Two slim posts hold a tilting mirror between them. A cross-piece low down must keep them parallel and stop them racking when someone pushes the mirror sideways.

Datum: the centre of the cross-piece, midway between the posts and 35 mm above the base.

- Distance between the posts' inner faces: 213 mm.
- Each post has a mortise centred at datum height: 44.8 mm high overall with round ends, 6 mm wide and 7.5 mm deep.
- Racking moment at each end: 0.55 N m.
- The mirror swings past overhead; stay less than 40 mm above the datum. The base is 35 mm below it.
- It is seen from the front, in a folk-craft piece with curved outlines.
- Indoor use, 30 to 70% humidity.
- Yearly need: 200.

Racking is resisted by height at the ends, so the shoulders are 58 mm high. The middle needs less and narrows to 30 mm. The outline runs between them in arcs, the same above and below, and leaves 11 mm to the mirror's swing limit and 6 mm to the base.

I rout it from 11 mm ash board, with the grain from post to post. That keeps the 213 mm between shoulders steady, since wood hardly moves along its grain.

The tenons are 40 mm high, 5.8 mm thick and 7 mm long, cut from both faces so that they stay central. Their square corners run into the mortises' round ends and locate the piece in height. A relief at each root lets the shoulder close, leaving 36 mm there: 550 N mm / 1250 mm³ = 0.4 MPa. The long edges are rounded by 3 mm; the shoulder edges stay sharp for a tight joint.

CAD program (FreeCAD, mm):

```python
"""Stretcher, lying on its back: Y points up in use, and the brief's datum is at (0, 0, BOARD / 2)."""

import math

import FreeCAD as App
import Part
from FreeCAD import Vector

GLUE = 0.2  # play in glued joints
FRAME = (211, 292)
BOARD, BOARD_ROUND = 11, 3
CREST = [(0, 15), (32, 20), (51, 23), (73, 23), (83, 26), (93, 29)]  # the stretcher's edge: hollow, shoulder, end
MORTISE = 6
RELIEF = 4
STRETCHER_TENON = (40, 7)
CHEEK = (BOARD - MORTISE + GLUE) / 2
WASHER_T = 2
STILE_RECESS = 1
SHOULDER_X = FRAME[0] / 2 - STILE_RECESS
INNER_X = SHOULDER_X + WASHER_T


def level_arc(level, end):
    """Arc that leaves one point along x and reaches the other."""
    dx, dy = end[0] - level[0], end[1] - level[1]
    radius = (dx**2 + dy**2) / (2 * abs(dy))
    start, stop = Vector(*level), Vector(*end)
    centre = start + Vector(0, math.copysign(radius, dy), 0)
    towards = (start + stop) * 0.5 - centre
    towards.normalize()
    return Part.Arc(start, centre + towards * radius, stop).toShape()


def stretcher_outline():
    """The whole outline: the wave above and below, and a relieved tenon at each end."""
    x, y = INNER_X + STRETCHER_TENON[1], STRETCHER_TENON[0] / 2
    across, up = Vector(1, 0, 0), Vector(0, 1, 0)

    # A quarter, from the end of the middle hollow to the corner of the tenon
    quarter = [
        level_arc(CREST[2], CREST[1]),
        Part.makeLine(Vector(*CREST[2]), Vector(*CREST[3])),
        level_arc(CREST[3], CREST[4]),
        level_arc(CREST[5], CREST[4]),
        Part.makeLine(Vector(*CREST[5]), Vector(INNER_X, CREST[-1][1], 0)),
        Part.makeLine(Vector(INNER_X, CREST[-1][1], 0), Vector(INNER_X, y, 0)),
        Part.Arc(
            Vector(INNER_X, y, 0),
            Vector(INNER_X + RELIEF / 2, y - RELIEF / 2, 0),
            Vector(INNER_X + RELIEF, y, 0),
        ).toShape(),
        Part.makeLine(Vector(INNER_X + RELIEF, y, 0), Vector(x, y, 0)),
    ]
    hollow = Part.Arc(
        Vector(-CREST[1][0], CREST[1][1], 0), Vector(*CREST[0]), Vector(*CREST[1])
    ).toShape()
    tenon_end = Part.makeLine(Vector(x, -y, 0), Vector(x, y, 0))

    upper = quarter + [e.mirror(Vector(), across) for e in quarter] + [hollow]
    edges = upper + [e.mirror(Vector(), up) for e in upper]
    edges += [tenon_end, tenon_end.mirror(Vector(), across)]
    return Part.Wire(Part.sortEdges(edges)[0])


# The same wave above and below, and a tenon at each end
stretcher = Part.Face(stretcher_outline()).extrude(Vector(0, 0, BOARD))
rounded = [
    e
    for e in stretcher.Edges
    if abs(e.CenterOfMass.z - BOARD / 2) > 1 and abs(e.CenterOfMass.x) < INNER_X - 1
]
stretcher = stretcher.makeFillet(BOARD_ROUND, rounded)

cheeks = [
    Part.makeBox(
        STRETCHER_TENON[1],
        STRETCHER_TENON[0],
        2 * CHEEK,
        Vector(x, -STRETCHER_TENON[0] / 2, z - CHEEK),
    )
    for x in (INNER_X, -INNER_X - STRETCHER_TENON[1])
    for z in (0, BOARD)
]
for cheek in cheeks:
    stretcher = stretcher.cut(cheek)

result = stretcher.removeSplitter()
Part.show(result)
```
